- Carries the wear parts and nozzles of a trailing washing head across a 2,067 mm solar module. End plates screw to its ends, 2,082 mm apart.
- Datum: u rearward from the brush's middle, h above the glass.
- Strip brush: back 7 x 7 mm, underside at h 58.
- Two rubber blades, 3 mm thick and 40 mm long, with 6 mm bulbs at u 13.7 and 49.7, h 27.8. They trail 27 degrees from the normal; drag bends them rearward.
- Brush and blades slide out endwise.
- A 12 mm spray tube at u -16, h 72 sprays 15 degrees forward of straight down.
- 15 more M5 nozzles, 135 mm apart, at u 40, h 64, need water.
- Hoses come from above, 458 and 990 mm from the middle.
- Springs press on top at h 80, u 28, 1,027 mm from the middle, each round an M5 screw that comes up through the top from below.
- Each end must follow the glass by itself.
- 60 a year, outdoors.

Every insert runs the full length and leaves by the end, so the section is constant and the part is an extrusion in 6063. Folded sheet can't form round slots for the bulbs.

A 2 mm top carries 1.5 mm legs down to the blades' slots, and the brush's slot hangs on a 2 mm web. The brush slot is 7.8 mm wide and the bulb bores are 7 mm, which leaves room for the die's tolerance. Behind each blade a 10 mm lip backs it against the drag, with 30 mm left free to flex.

The spray tube lies in a 12.6 mm bore with an 8 mm slit for its nozzles. The second row needs no tube: a 6.8 mm channel in the section feeds it, and the 15 nozzles screw in from below.

The slots leave the section open, so it twists and lets the ends follow the glass. After sawing, it is drilled for hoses and springs. Each end is tapped M5 in a boss and M8 in the channel, for the end plate's screws.

The model, in build123d:

```python
"""Head holder."""

from functools import cache
from math import cos, radians, sin
from build123d import *

SIDES = (-1, 1)
CLEAR = {3: 3.4, 4: 4.5, 5: 5.5, 6: 6.6, 8: 8.5}
DIE_R = 0.4
UP = (Align.CENTER, Align.CENTER, Align.MIN)
DOWN = (Align.CENTER, Align.CENTER, Align.MAX)
HEAD_L = 2082
HEAD_TOP = 80
HEAD_WALL = 2
HEAD_REAR = 51
SPRAY = (-16, 72)
SPRAY_D = 12
SPRAY_PLAY = 0.6
SPRAY_SLIT = 8
JET_D = 5
JET_PITCH = 135
JETS = 16
JET_PAD_W = 9
JET_PAD_H = 64
SCREW_PORT, SCREW_PORT_D, SCREW_BOSS_D, CHANNEL, CHANNEL_D, DUCT_D = (-3, 74), 4.2, 10, (40, 71.5), 6.8, 12
BRUSH_BACK = 7
BRUSH_H = 58
BRUSH_PLAY = 0.8
BRUSH_NECK = 5.2
BLADES = [(15, 28.5), (51, 28.5)]
BLADE_ANGLE = 27
BLADE_T = 3
BULB_D = 6
BLADE_PLAY = 1
LIP_L = 10
LEG_T = 1.5
FEED_X = 458
LINK_HOSE_X = 990
SPRING_U = 28
SPRING_X = 1027


def polar(r, angle, about=(0, 0)):
    return about[0] + r * cos(radians(angle)), about[1] + r * sin(radians(angle))


def drilled(holes):
    with BuildSketch(mode=Mode.PRIVATE) as sketch:
        for d, spots in holes:
            with Locations(*spots):
                Circle(d / 2)
    return sketch.sketch


RAIL_JETS, DUCT_JETS = [[JET_PITCH * (k - (count - 1) / 2) for k in range(count)] for count in (JETS, JETS - 1)]
JET_ANGLE = 255
BLADE_WAY = BLADE_ANGLE - 90
BULB = (0, (BLADE_T - BULB_D) / 2)  # along and across a blade, whose rear face is flat
BLADE_SEATS = [Location(root, BLADE_WAY) for root in BLADES]


def outer_corners(face):
    """The vertices at which the outline is sharp and convex: most of a small ring round them lies in the air."""
    ring = [Vector(polar(DIE_R / 4, angle)) for angle in range(5, 360, 30)]
    return [v for v in face.outer_wire().vertices() if sum(face.is_inside(Vector(v) + step) for step in ring) < len(ring) / 2 - 1]


def holder_section():
    """The slots have room for an extrusion's tolerances. Each blade lies against a lip, which backs it at work."""
    under, bore, rail = HEAD_TOP - HEAD_WALL, BULB_D + BLADE_PLAY, (SPRAY[0], SPRAY[1] - SPRAY_PLAY / 2)
    bores = [tuple((blade * Pos(BULB)).position)[:2] for blade in BLADE_SEATS]
    with BuildSketch(mode=Mode.PRIVATE) as section:
        with Locations((SPRAY[0], under)):
            Rectangle(HEAD_REAR - SPRAY[0], HEAD_WALL, align=Align.MIN)
        for u, h in bores:
            with Locations((u, h)):
                Rectangle(LEG_T, under - h, align=(Align.CENTER, Align.MIN))
        with Locations(*[blade * Pos(0, BLADE_T / 2) for blade in BLADE_SEATS]):
            Rectangle(LIP_L, LEG_T, align=Align.MIN)
        with Locations((0, BRUSH_H - LEG_T)):
            Rectangle(BRUSH_BACK + BRUSH_PLAY + 2 * LEG_T, BRUSH_BACK + BRUSH_PLAY + 2 * LEG_T, align=(Align.CENTER, Align.MIN))
        with Locations((SCREW_PORT[0], BRUSH_H)):
            Rectangle(HEAD_WALL, under - BRUSH_H, align=(Align.CENTER, Align.MIN))
        with Locations((CHANNEL[0], JET_PAD_H)):
            Rectangle(JET_PAD_W, under - JET_PAD_H, align=(Align.CENTER, Align.MIN))
        with Locations((SPRAY[0], under)):
            Rectangle(SCREW_PORT[0] - SPRAY[0], SCREW_BOSS_D - 1, align=(Align.MIN, Align.MAX))
        add(drilled([(SPRAY_D + SPRAY_PLAY + 2 * HEAD_WALL, [rail]), (SCREW_BOSS_D, [SCREW_PORT]), (DUCT_D, [CHANNEL]), (bore + 2 * LEG_T, bores)]))
        add(drilled([(SPRAY_D + SPRAY_PLAY, [rail]), (SCREW_PORT_D, [SCREW_PORT]), (CHANNEL_D, [CHANNEL]), (bore, bores)]), mode=Mode.SUBTRACT)
        with Locations(Location(SPRAY, JET_ANGLE)):
            Rectangle(SPRAY_D, SPRAY_SLIT, align=(Align.MIN, Align.CENTER), mode=Mode.SUBTRACT)
        with Locations(*[blade * Pos(0, BLADE_T / 2) for blade in BLADE_SEATS]):
            Rectangle(2 * LIP_L, BLADE_T + BLADE_PLAY, align=(Align.MIN, Align.MAX), mode=Mode.SUBTRACT)
        with Locations((0, BRUSH_H)):
            Rectangle(BRUSH_BACK + BRUSH_PLAY, BRUSH_BACK + BRUSH_PLAY, align=(Align.CENTER, Align.MIN), mode=Mode.SUBTRACT)
            Rectangle(BRUSH_NECK, 3 * HEAD_WALL, mode=Mode.SUBTRACT)
        fillet(outer_corners(section.face()), DIE_R)
    return section.sketch


RAIL_FEEDS, DUCT_FEEDS = (FEED_X, LINK_HOSE_X), (-FEED_X, LINK_HOSE_X)  # each row has its own hose from the pump, and a link evens them out
HOLDER_TAP = 14


@cache
def make_head_holder():
    with BuildPart() as holder:
        with BuildSketch(Plane.YZ):
            add(holder_section())
        extrude(amount=HEAD_L / 2, both=True)
        for s in SIDES:
            with Locations(Plane((s * HEAD_L / 2, *SCREW_PORT), z_dir=(-s, 0, 0))):
                Cylinder(2.5, HOLDER_TAP, align=UP, mode=Mode.SUBTRACT)
            with Locations(Plane((s * HEAD_L / 2, *CHANNEL), z_dir=(-s, 0, 0))):
                Cylinder(4, HOLDER_TAP, align=UP, mode=Mode.SUBTRACT)
        with Locations(*[(s * SPRING_X, SPRING_U, HEAD_TOP) for s in SIDES], *[(x, SPRAY[0], HEAD_TOP) for x in RAIL_FEEDS]):
            Cylinder(CLEAR[5] / 2, 3 * HEAD_WALL, align=DOWN, mode=Mode.SUBTRACT)
        with Locations(*[(x, *CHANNEL) for x in DUCT_FEEDS]):  # M5 push-in fittings
            Cylinder(2.5, HEAD_TOP - CHANNEL[1], align=UP, mode=Mode.SUBTRACT)
        with Locations(*[(x, *CHANNEL) for x in DUCT_JETS]):
            Cylinder(JET_D / 2, CHANNEL[1] - JET_PAD_H, align=DOWN, mode=Mode.SUBTRACT)
    return holder.part


result = make_head_holder()
```
